One bracket a year hangs a ball launcher's winch under a beam whose underside is 45.6 mm above the winch axis and runs from 34.9 mm behind it to 15.9 ahead, with fixings 24.5 behind and 5.5 ahead, at 62 and 30 mm right and 2 mm left of the cord's plane. Positions being (ahead, up) from the axis, the right side, 86 mm out, takes a gearmotor (30 mm pilot, four M5 on a 50.8 mm square), air cylinders at (−62, 9) and (62, −9) with 12 mm rods and four M5 on 38 mm squares, and a pawl's M4 pivot at (38, 24), its spring's M4 seat being 56 ahead and 70.5 right. The left, from 19.5 mm out, takes a 22 mm bearing, with a 42 mm felt drag washer glued round it on the inner face, and a shroud's 4.2 mm screws at (−36, 13) and (−13, −36); a 4 mm cord rises 25 mm ahead, pulling 640 N.

Motor and end bearing must share one axis, and the pawl must keep its place from it, so a single U of 3 mm 5052 holds them all, laser cut and bent, with 102.5 mm between its cheeks. The bearing seat is cut at 20 mm and bored to 21.99 mm after bending, in line with the motor's pilot hole, because a bend would shift a finished hole and a reamer would follow the shifted one.

The motor's cheek is 180 mm wide, to take both cylinders. The other is only 60 mm wide at its root, and the base is cut back beside it so that the rising cord clears the edge by 6 mm.

The cord pulls the winch up against the beam, which spares the rivets. Its line lies 9.1 mm ahead of the beam's edge, so the rear row of three holds 640 × 9.1 / 40.4 = 144 N.

CAD program (CadQuery, mm):

```python
"""Winch bracket. A U under the beam, drawn about the winch axis: motor, cylinders and pawl on one cheek, end bearing and shroud on the other."""

import math
import cadquery as cq


def polar(radius, angle, about=(0, 0)):
    return about[0] + radius * math.cos(math.radians(angle)), about[1] + radius * math.sin(math.radians(angle))


SHEET = 3
PLATE = 6
RIVET_HOLE = 5
CLEAR = {3: 3.4, 4: 4.5, 5: 5.5, 6: 6.6, 8: 9}
SMALL_SEAT = 21.99
MOTOR_SCREWS = 50.8
DECK_Z = -14
WINCH_CORD_X = -25
WINCH_CORD_D = 4
DRUM_D = 46
DRAG_WASHER = (26, 42, 3)  # felt, squeezed to 2.5: it drags at 0.2 N m
SHROUD_R = (32, 36)
SHROUD_SCREWS = [polar(38, angle) for angle in (160, 250)]
WINCH_R = (DRUM_D + WINCH_CORD_D) / 2
WINCH = (WINCH_CORD_X - WINCH_R, -85)
BEAM_X = -59.5
BEAM = (50.8, 25.4)
WINCH_RIVETS = [(BEAM_X + x, y) for x in (-15, 15) for y in (-62, -30, 2)]
WINCH_TOP = DECK_Z - BEAM[1]
MOTOR_CHEEK_Y = -86
END_CHEEK_Y = 19.5
WINCH_PILOT = 30
WINCH_SCREWS = [(x * MOTOR_SCREWS / 2, z * MOTOR_SCREWS / 2) for x in (-1, 1) for z in (-1, 1)]
RATCHET_Y = -73.5
PAWL_PIVOT = (38, 24)
PAWL_SPRING = (56, 9.5, 0.7)
CLUTCHES = [(-62, 9), (62, -9)]  # two cylinders, from the winch axis
CLUTCH_HOLES = [(x, z) for x in (-19, 19) for z in (-19, 19)]
CLUTCH_SCREWS = [(x + u, z + v) for x, z in CLUTCHES for u, v in CLUTCH_HOLES]


def outline(work, *corners):
    """A polygon on the workplane; a corner is (x, y), or (x, y, radius) if it is rounded. The first corner is sharp."""
    points = [cq.Vector(c[0], c[1]) for c in corners]
    work = work.moveTo(*corners[0])
    for k in range(1, len(corners)):
        corner, here = corners[k], points[k]
        if len(corner) == 2:
            work = work.lineTo(*corner)
            continue
        radius = corner[2]
        back = (points[k - 1] - here).normalized()
        on = (points[(k + 1) % len(points)] - here).normalized()
        half = back.getAngle(on) / 2
        start = here + back * (radius / math.tan(half))
        middle = here + (back + on).normalized() * (radius / math.sin(half) - radius)
        end = here + on * (radius / math.tan(half))
        work = work.lineTo(start.x, start.y).threePointArc((middle.x, middle.y), (end.x, end.y))
    return work.close()


def bend(start, end, about, angle):
    """The bent sheet from x = start to x = end, about a point (y, z), from the top round to the angle."""
    inner, outer, middle = SHEET, 2 * SHEET, (90 + angle) / 2
    return (
        cq.Workplane("YZ", origin=(start, 0, 0))
        .moveTo(*polar(inner, 90, about))
        .lineTo(*polar(outer, 90, about))
        .threePointArc(polar(outer, middle, about), polar(outer, angle, about))
        .lineTo(*polar(inner, angle, about))
        .threePointArc(polar(inner, middle, about), polar(inner, 90, about))
        .close()
        .extrude(end - start)
    )


PAWL_PLANE_Y = RATCHET_Y + PLATE / 2

base, near, far = WINCH_TOP - SHEET - WINCH[1], MOTOR_CHEEK_Y + 2 * SHEET, END_CHEEK_Y - SHEET
rear, front, cord, shroud = CLUTCHES[0][0] - 28, CLUTCHES[1][0] + 28, WINCH_R - 8, -SHROUD_R[1] - 7
top = base - SHEET
drag = DRAG_WASHER[1] / 2 + 1

web = (
    outline(
        cq.Workplane("XY", origin=(0, 0, base)),
        (rear, near), (front, near), (front, near + 22, 5), (cord, -28, 10),
        (cord, far), (shroud, far), (shroud, -10), (rear, near + 22, 5),
    )
    .pushPoints([(x - WINCH[0], y) for x, y in WINCH_RIVETS]).circle(RIVET_HOLE / 2)
    .pushPoints([(PAWL_SPRING[0], PAWL_PLANE_Y)]).circle(CLEAR[4] / 2)
    .extrude(SHEET)
)

motor_cheek = (
    outline(
        cq.Workplane("XZ", origin=(0, MOTOR_CHEEK_Y + SHEET, 0)),
        (front, top), (rear, top), (rear, -19, 6), (-32, -37, 8), (front, -37, 6),
    )
    .pushPoints([(0, 0)]).circle((WINCH_PILOT + 0.2) / 2)
    .pushPoints(CLUTCHES).circle(15 / 2)
    .pushPoints(WINCH_SCREWS + CLUTCH_SCREWS).circle(CLEAR[5] / 2)
    .pushPoints([PAWL_PIVOT]).circle(CLEAR[4] / 2)
    .extrude(SHEET)
)

end_cheek = (
    outline(
        cq.Workplane("XZ", origin=(0, END_CHEEK_Y + SHEET, 0)),
        (shroud, top), (cord, top), (drag, 10, 20), (drag, -14, 20), (-13, shroud - 7, 8), (shroud, 0, 20),
    )
    .pushPoints([(0, 0)]).circle(SMALL_SEAT / 2)
    .pushPoints(SHROUD_SCREWS).circle(CLEAR[4] / 2)
    .extrude(SHEET)
)

result = (
    web
    .union(bend(rear, front, (near, top), 180))
    .union(motor_cheek)
    .union(bend(shroud, cord, (far, top), 0))
    .union(end_cheek)
)
```
